Both grids of an ion source are aligned from this ring, which stands at -180 V. Heights count forward from its rear face, where the 312 mm accelerator grid lies.

- Four 3 × 6 mm dowels at radius 137 mm, from 22.5°, key that grid.
- Sixteen 6 mm ceramic balls at radius 145 mm, every 22.5° from 7.5°, locate and press the screen grid behind (+1,200 V). Their centres lie at 1.33 mm. Places within 0.03 mm; creepage 3 mm.
- Eight 6 mm balls at radius 145 mm, from 22.5°, take 170 N each to an earthed plate. Their centres lie at 7.66 mm.
- The plate's lip reaches inside: 128.5 mm in radius, flaring outward at 45° above 5.6 mm.
- Eight M4 screws at +1,200 V pass at radius 145 mm, from 0°.
- A spring contact touches the rear out to radius 177 mm.
- The ring leaves through a 366 mm bore.
- Jig pins: two, 3 mm, radius 152 mm, at 101.25° and 281.25°.
- 350 °C, vacuum; 40 a year.

Alignment is this ring's main task, so the dowel holes and the screen's ball pockets are made in one piece of 304L. It is turned, relieved, ground flat on both faces, then drilled and reamed; the pockets' flat floors and their recesses are end-milled.

- **Dowel holes:** 2.98 mm, for a press fit.
- **Screen ball pockets:** 6.02 mm wide, so the balls have almost no play and carry the screen's position. They are 4.33 mm deep, which puts the centres at 1.33 mm.
- **Recesses:** 8 mm wide and 1 mm deep round each pocket. They keep the steel off the exposed part of the ball and give the 3 mm of creepage.
- **Front balls:** each sits on the edge of a 5 mm hole, which holds its centre 1.66 mm above the front face. With a 6 mm ring that makes 7.66.
- **Screw holes:** 10 mm, so 3 mm stays free round each live screw.
- **Bore:** 262 mm, 2.5 mm outside the earthed lip and about 1.5 mm from its flare.
- **Outside:** 358 mm seats the whole contact and passes the 366 mm bore with 4 mm all round.

CAD program (CadQuery, mm):

```python
"""Accelerator support. Both grids are located from this ring: its own by the dowels, the screen by the balls in its pockets."""

from math import cos, radians, sin, sqrt
import cadquery as cq

STATIONS = 8  # live screws, and as many front balls
BETWEEN = 180 / STATIONS
GRID_T = 0.5
GRID_GAP = 0.9
STACK_R, STACK_CLEAR_D = 145, 10  # circle of the balls and stack screws
JIG_R, JIG_D = 152, 3  # pins of the stacking jig
BALL_D, BALL_PASS_D, BALL_RECESS_H = 6, 8, 1  # the recess shades each grid ball and leaves 3 of creepage over it
PRESS_SLOT_W = 2.5
CLOSE_POCKET_D = 6.02
DOWELS = 4
DOWEL_R = 137
DOWEL_HOLE_D = 2.98
SUPPORT_SEAT_D = 5
SUPPORT_T = 6
ACCEL_SUPPORT_D = 358
ACCEL_BORE = 262
GRID_BALL_RISE = sqrt(BALL_D**2 - PRESS_SLOT_W**2) / 2
BALL_POCKET_H = GRID_BALL_RISE + BALL_D / 2 - GRID_GAP - GRID_T


def angles(count, start=0):
    return [start + 360 * i / count for i in range(count)]


def circle(radius, count, start=0):
    return [(radius * cos(radians(a)), radius * sin(radians(a))) for a in angles(count, start)]


STACK_SCREWS = circle(STACK_R, STATIONS)
SUPPORT_BALLS = circle(STACK_R, STATIONS, BETWEEN)
SCREEN_BALLS = circle(STACK_R, 2 * STATIONS, BETWEEN / 3)
GRID_DOWELS = circle(DOWEL_R, DOWELS, BETWEEN)
JIG_PINS = circle(JIG_R, 2, 90 + BETWEEN / 2)


def ring(outside, bore, height):
    return cq.Workplane("XY").circle(outside / 2).circle(bore / 2).extrude(height)


support = ring(ACCEL_SUPPORT_D, ACCEL_BORE, SUPPORT_T)
for diameter, points in ((STACK_CLEAR_D, STACK_SCREWS), (SUPPORT_SEAT_D, SUPPORT_BALLS), (JIG_D, JIG_PINS), (DOWEL_HOLE_D, GRID_DOWELS)):
    support = support.faces(">Z").workplane(origin=(0, 0, 0)).pushPoints(points).hole(diameter)

for diameter, depth in ((CLOSE_POCKET_D, BALL_POCKET_H), (BALL_PASS_D, BALL_RECESS_H)):
    support = support.cut(cq.Workplane("XY").pushPoints(SCREEN_BALLS).circle(diameter / 2).extrude(depth))

result = support
```
